A pool robot draws water up through its filters and blows it out of the roof; the jet also presses it against the wall. This rotor does that work, directly on the motor's shaft.

Heights are from the shaft's shoulder, upward.

- Shaft above the shoulder: 6 mm across, flat leaving 5 mm, 16 mm long, with an M3 thread in its end.
- Shroud: bore 61.0 mm at −3 mm, opening evenly to 61.6 mm at +23 mm. A finger guard lies just under −3 mm.
- Motor: 2,800 rpm, 0.27 N·m; 0.5 N·m at its peak. The direction of rotation is free.
- Flow: at least 15 m³/h upward.
- Fine grit and hair pass through.
- It must come off with one screw.
- Quantity: 30,000 a year.

Much flow at little pressure calls for an axial rotor. I give it three blades and a diameter of 59.4 mm, which leaves 0.85 to 1.05 mm to the shroud for grit.

Each blade spans 84° and rises 15.5 mm, a pitch of 66 mm per turn. At 2,800 rpm that sweeps 3.1 m/s through 2,630 mm², or 29 m³/h without slip. The target needs about half, but the real flow must be measured.

The blades leave 36° gaps between them, so none hides another. The mould opens along the axis, with a parting that winds along the blades. They thin from the hub to 1.2 mm at the tip. PA6-GF30 keeps them stiff.

The D-shaped bore takes the torque. With 0.6° of draft over all its 16 mm, it would open by 0.17 mm a side toward its foot, and only the top few millimetres would bear. 0.5 N·m on half the flat, at a lever of 1.5 mm, would then press with a mean of 37 MPa over 4 mm, and with about twice that at the flat's edge, which is close to what wet PA6-GF30 stands. So the top 8 mm of the bore are parallel, flat included, which brings the mean down to about 19 MPa and the edge to about 37 MPa. Below them the draft opens the bore by 0.08 mm a side. The core is polished lengthwise, so that the hub slips off its parallel end. One M3 screw holds the hub, and the rotor turns anticlockwise from above, so that the torque tightens it.

The part in CadQuery (millimetres):

```python
"""Impeller. Its axis is z, upward; the shaft's shoulder, from which the brief measures, lies at z = 217."""

from math import radians, tan
import cadquery as cq

DRAFT = 1
DEEP = 0.6  # draft of deep cores
SHROUD_R = 30.5
IMPELLER_Z = (218, 236)


def taper(height, draft=DRAFT):
    return abs(height) * tan(radians(draft))


def post(d, z0, z1, draft=DRAFT):
    """A round boss, d across at z0."""
    height = z1 - z0
    return cq.Workplane(obj=cq.Solid.makeCone(d / 2, d / 2 - taper(height, draft), height, cq.Vector(0, 0, z0)))


def ring_of(shape, count):
    axis = cq.Vector(0, 0, 0), cq.Vector(0, 0, 1)
    return cq.Workplane().newObject([shape.val().rotate(*axis, 360 * k / count) for k in range(count)])


def blade_section(r):
    """Chord and camber of a blade at radius r, as (y, z) from the leading edge on. Turning anticlockwise from above, it pumps upward and tightens its screw."""
    z0, z1 = IMPELLER_Z
    half = 0.9 * r
    return [(half, z0 + 1), (0, (z0 + z1) / 2 - 1.2), (-half, z1 - 1.5)]


def blade_face(r, up, down):
    line = blade_section(r)
    upper, lower = ([(y, z + dz) for y, z in line] for dz in (up, -down))
    return (
        cq.Workplane("YZ", origin=(r, 0, 0))
        .moveTo(*upper[0])
        .threePointArc(upper[1], upper[2])
        .lineTo(*lower[2])
        .threePointArc(lower[1], lower[0])
        .close()
        .val()
    )


def under_blade():
    """The room below the middle of one blade."""
    return cq.Workplane(obj=cq.Solid.makeLoft([blade_face(r, 0, 30) for r in (4, SHROUD_R)], True))


z0, z1 = IMPELLER_Z
blade = cq.Workplane(
    obj=cq.Solid.makeLoft([blade_face(4, 1.5, 1.5), blade_face(SHROUD_R, 0.6, 0.6)], True)
).intersect(cq.Workplane("XY", origin=(0, 0, z0 + 0.6)).circle(SHROUD_R - 0.8).extrude(z1 - z0 - 1.8))

# The top 8 of the bore is parallel, so that the shaft's flat bears on all of it; the rest has draft
bore_r, flat = 6.1 / 2, 5.1 - 6.1 / 2
widening = taper(z1 - 11 - (z0 - 1), DEEP)
bore = (
    cq.Workplane("XZ")
    .polyline([
        (0, z0 - 1),
        (bore_r + widening, z0 - 1),
        (bore_r, z1 - 11),
        (bore_r, z1 - 3),
        (3.3 / 2, z1 - 3),
        (3.3 / 2, z1),
        (0, z1),
    ])
    .close()
    .revolve(360, (0, 0, 0), (0, 1, 0))
    .intersect(
        cq.Workplane("XZ")
        .polyline([(-7, z0 - 1), (flat + widening, z0 - 1), (flat, z1 - 11), (flat, z1), (-7, z1)])
        .close()
        .extrude(7, both=True)
    )
)

impeller = (
    post(13.2, z0 - 1, z1)
    .union(ring_of(post(13.3, z0 - 1, z1, draft=-DRAFT).intersect(under_blade()), 3))  # under the blades the hub draws the other way
    .union(ring_of(blade, 3))
    .cut(bore)
)

result = impeller
```
